- Carries the coil of a spring-applied holding brake and insulates it from the steel body.
- Seat: a ring-shaped pocket in that body, 24 mm inside, 36.5 mm outside and 10.5 mm deep from the pole face.
- An armature closes to the pole face when the brake opens; nothing may stand above that face.
- Coil: 1,035 turns of 0.17 mm enamelled wire, 24 V, 7.5 W, about 100 °C in use. Its leads leave outward through a notch in the body.
- After winding, the assembly is potted in the pocket with epoxy.
- Volume: 10,000 a year.

The coil needs as much of the pocket as possible, so the walls are thin: 0.85 mm at the cheeks' rims. PPS-GF40 keeps its shape at 100 °C and while the epoxy cures.

The bobbin is 10.2 mm long. In a 10.5 mm pocket it lies 0.3 mm below the pole face, and the epoxy covers it. Play of 0.15 mm a side lets it drop in and lets the epoxy flow round.

Between the cheeks 8.2 mm is left at the root, above a core of 26.2 mm diameter. A coil wound to 35.7 mm then has 8.2 × 4.75 = 39 mm² for 23.5 mm² of copper.

Two slides form the winding groove. The cheeks thicken to 1 mm at the root so that the slides draw out, and the bore tapers by 0.6 degrees to leave its core pin.

The model, in CadQuery:

```python
"""Bobbin. z = 0 is the end that lies 0.3 mm below the pole face; z runs into the pocket."""

import math
import cadquery as cq

COIL_POCKET = (24, 36.5)
BOBBIN_L, BOBBIN_WALL, BOBBIN_PLAY = 10.2, 0.85, 0.15


def lean(length, angle):
    return length * math.tan(math.radians(angle))


BOBBIN_R = (COIL_POCKET[0] / 2 + BOBBIN_PLAY, COIL_POCKET[1] / 2 - BOBBIN_PLAY)
BOBBIN_CORE_R, BOBBIN_ROOT = BOBBIN_R[0] + BOBBIN_WALL + 0.1, BOBBIN_WALL + 0.15

(bore, rim), core = BOBBIN_R, BOBBIN_CORE_R
cheeks = [(rim, 0), (rim, BOBBIN_WALL), (core, BOBBIN_ROOT), (core, BOBBIN_L - BOBBIN_ROOT), (rim, BOBBIN_L - BOBBIN_WALL), (rim, BOBBIN_L)]
bobbin = (
    cq.Workplane("XZ")
    .polyline([(bore + lean(BOBBIN_L, 0.6), 0), *cheeks, (bore, BOBBIN_L)])
    .close()
    .revolve(360, (0, 0), (0, 1))
    # the two roots of the cheeks, at the core radius
    .edges(cq.selectors.RadiusNthSelector(2))
    .fillet(0.3)
)

result = bobbin
```
